Job: join trap, vacuum sensor, valve and pump line of a spin coater in one leak-tight piece on the cabinet's rear wall. The vacuum is -85 kPa, with traces of solvent vapour.

Datum: centre of the face that meets the wall; x right, y rear, z up, in mm.
- The wall is 1.21 thick; two M3 screws come through it at x ±29, z 0.
- A solenoid valve hangs underneath, with a base of 36 x 22 centred on x −23, y −16. Its pump opening is in the centre, its chuck opening 7 to the right, each 3 wide. Two M3 screws stand 14.5 left and right of centre.
- The trap's hose comes from the front, the pump's from the left, and the sensor sits on the right. All three have G1/8 male threads, 6 long.
- The deck is 29 above the datum, and the right wall 79 to the right.

The sensor must read the chuck's side of the valve. Output is 200 a year.

Drilled passages in one block leave only the ports and the valve's base to seal. I mill it from 6061, 84 × 32 × 30 mm, drill ports and galleries in a box jig, and anodise it.

Two 6 mm galleries run in from the ends on one line, at y −16 and z 6. The right one passes the sensor's port and ends over the valve's chuck opening. The left one comes from the pump and ends over the pump opening. About 3.4 mm of metal stays between their drill points, so only the valve can join them. A 3 mm riser drops from each to the valve.

The trap's port enters from the front at x 18 and meets the right gallery, so the sensor reads the chuck's side.

Setting the galleries 6 mm above the middle leaves room for the valve's M3 threads, 8.5 mm deep, below them. The wall's threads are 8 mm deep and stop short of the galleries.

The part in OpenSCAD (millimetres):

```openscad
// Manifold.

$fn = 96;

PITCH = [[3, 0.5], [4, 0.7], [5, 0.8], [6, 1], [8, 1.25]];
DRILL_POINT = 0.3;  // length of a point of 118 degrees, in diameters
G18 = [9.73, 0.907];
WALL_SCREWS = [[-29, 0], [29, 0]];
MANIFOLD = [84, 32, 30];
GALLERY_Y = -16;
GALLERY_Z = 6;
VALVE_X = -23;
VALVE_PORT_GAP = 7;
VALVE_SCREWS = [[-14.5, 0], [14.5, 0]];
GALLERY_D = 6;
PASSAGE_D = 3;
PORT_THREAD_L = 7.5;
VALVE_TAP = [3, 8.5];
WALL_TAP = [3, 8];
INLET_X = 18;

RISERS = [for (x = [VALVE_X + VALVE_PORT_GAP, VALVE_X]) [x, GALLERY_Y]];  // to the valve, from the valve
under = -MANIFOLD[2] / 2;
eps = 0.01;

function core_size(d, pitch) = round((d - pitch) * 10) / 10;

function tap_hole_depth(depth, pitch) = round((depth + 3 * pitch) * 10) / 10;

// A hole that ends in the drill's point, running down z.
module drill(d, depth) {
    rotate_extrude()
        polygon([
            [0, eps],
            [0, -depth - DRILL_POINT * d],
            [d / 2, -depth],
            [d / 2, eps]
        ]);
}

// A flat-bottomed hole.
module bore(d, depth) {
    translate([0, 0, -depth])
        cylinder(d = d, h = depth + eps);
}

// A blind thread, drilled three pitches deeper.
module tap(d, depth, pitch = undef) {
    p = is_undef(pitch) ? lookup(d, PITCH) : pitch;
    bore(d, depth);
    drill(core_size(d, p), tap_hole_depth(depth, p));
}

// A threaded port with its gallery.
module port(d, depth) {
    tap(G18[0], PORT_THREAD_L, G18[1]);
    drill(d, depth);
}

difference() {
    translate([-MANIFOLD[0] / 2, -MANIFOLD[1], under])
        cube(MANIFOLD);

    // from the trap
    translate([INLET_X, -MANIFOLD[1], GALLERY_Z])
        rotate([90, 0, 0])
            port(PASSAGE_D + 1, MANIFOLD[1] + GALLERY_Y);

    // past the sensor to the valve
    translate([MANIFOLD[0] / 2, GALLERY_Y, GALLERY_Z])
        rotate([0, 90, 0])
            port(GALLERY_D, MANIFOLD[0] / 2 - VALVE_X - VALVE_PORT_GAP);

    // from the valve to the pump
    translate([-MANIFOLD[0] / 2, GALLERY_Y, GALLERY_Z])
        rotate([0, -90, 0])
            port(GALLERY_D, MANIFOLD[0] / 2 + VALVE_X);

    for (p = RISERS)
        translate([p[0], p[1], under])
            rotate([180, 0, 0])
                drill(PASSAGE_D, GALLERY_Z - under);

    for (p = VALVE_SCREWS)
        translate([VALVE_X + p[0], GALLERY_Y + p[1], under])
            rotate([180, 0, 0])
                tap(VALVE_TAP[0], VALVE_TAP[1]);

    for (p = WALL_SCREWS)
        translate([p[0], 0, 0])
            rotate([-90, 0, 0])
                tap(WALL_TAP[0], WALL_TAP[1]);
}
```
